Please design the lower cross-member of a mast's moving stage. It joins two channel uprights whose rear flanges lie in one plane, from x 207 to 252 each side of the centre line, with their lower ends 75 mm above the floor. There is 24 mm of free depth behind that plane.

It must miss things at both ends of the stage's travel. All heights are given as they meet the part in its lowered position:

- Stage down: a hose fitting, 26 mm across, crosses on the centre line at 102 mm.
- Stage up: two chain studs of 16 mm at x ±77 reach down to 121 mm. Their nuts, 28 mm across, reach 151 mm. A plate spans x ±112 at 174 mm.

A load off centre racks the stage. This member's share is 0.6 kN·m of bending. One per truck, 200 trucks a year.

The obstacles come at different places along the bar, so its shape steps round them: a profile laser-cut from 20 mm S355 and welded to the rear flanges. Twenty millimetres leaves 4 mm of the free depth behind it.

Toward its ends the bar is 50 mm high, from 78 to 128 mm. On the centre line a notch 50 mm wide, open below, rises to 128 mm and lets the hose fitting in with about 12 mm at each side. To make up for it, the bar humps to 168 mm above the notch, 6 mm below the plate it meets at full lift.

Under the chain studs the top dips to 114 mm, which leaves 7 mm. The section is smallest on the slant between dip and notch, about 33 x 20 mm, where 0.6 kN·m gives about 165 MPa. S355 yields at twice that. Stress gathers at the inside corners, at the top of the notch and in the dips, so these have radii of 10 to 20 mm. At the tightest, reckoned as a curved bar 33 mm deep, it peaks near 300 MPa, still under the 345 MPa at which S355 of this thickness yields.

The model, in CadQuery:

```python
"""Inner tie."""

import cadquery as cq

OUTER_X, STAGE_STEP = 300, 48
INNER_X = OUTER_X - STAGE_STEP
INNER_TIE_T, INNER_TIE_ZS, INNER_TIE_ARCH = 20, (78, 114, 128, 168), (25, 58)  # it arches over the hose fitting, and dips 7 clear of the chain studs
CHAIN_X = 77


def both(half):
    """A whole outline from either half."""
    return [*half, *((-p[0], *p[1:]) for p in reversed(half))]


(low, dip, top, hump), (arch, shoulder) = INNER_TIE_ZS, INNER_TIE_ARCH
half = [(arch, top, 15), (arch, low, 6), (INNER_X - 4, low, 6), (INNER_X - 4, top, 6), (CHAIN_X + 45, top, 20), (CHAIN_X + 20, dip, 20), (shoulder, dip, 10), (shoulder - 8, hump, 25)]
corners = both(half)

result = cq.Workplane("XZ").polyline([c[:2] for c in corners]).close().extrude(INNER_TIE_T)
for x, z, radius in corners:
    result = result.edges(cq.selectors.NearestToPointSelector((x, -INNER_TIE_T / 2, z))).fillet(radius)
```
